Over each driven wheel of a small warehouse vehicle the side skirt is cut away from 96 mm ahead of the axle to 96 mm behind it, leaving a strip only 8 mm high, and this piece ties the chassis together across that opening. It lies against the skirt's inside, directly under a removable deck whose underside is 196 mm above the floor, over a 50 mm wide tyre that rises to 190 mm at full spring travel; in front it meets an upright plate 92 mm ahead of the axle, and a deck support begins 147 mm behind the axle. When the vehicle is hoisted with its deck off, up to 530 N press along the piece; the shop needs 300 a year.

Only 6 mm lie between the risen tyre and the deck, so the tie has to be flat. A 30 x 4 bar leaves about 2 mm over the tyre; a 6 mm bar would leave no gap.

In S235 this is a stock section, sawn to 232 mm and welded, with no other work. It starts at the upright plate and ends 140 mm behind the axle. That gives 44 mm to weld to the skirt past the opening and stays 7 mm short of the deck support.

The load presses the bar endwise, so buckling is the case to check. The second moment is 30 x 4³ / 12 = 160 mm⁴. Over the 192 mm opening the bar would buckle at π² x 210,000 x 160 / 192² = 9 kN, far above 530 N.

The model, in build123d:

```python
"""Arch bar. It ties the chassis together over the wheel opening.
z = 0 is its top face, 196 mm above the floor; y = 0 lies over the axle, and -y points ahead."""

from build123d import *

STEP = -92
ARCH_BAR, ARCH_BAR_END = (30, 4), 140


def block(x0, x1, y0, y1, z0, z1, mode=Mode.ADD):
    with Locations(((x0 + x1) / 2, (y0 + y1) / 2, (z0 + z1) / 2)):
        Box(abs(x1 - x0), abs(y1 - y0), abs(z1 - z0), mode=mode)


with BuildPart() as p:
    block(-ARCH_BAR[0] / 2, ARCH_BAR[0] / 2, STEP, ARCH_BAR_END, -ARCH_BAR[1], 0)

result = p.part
```
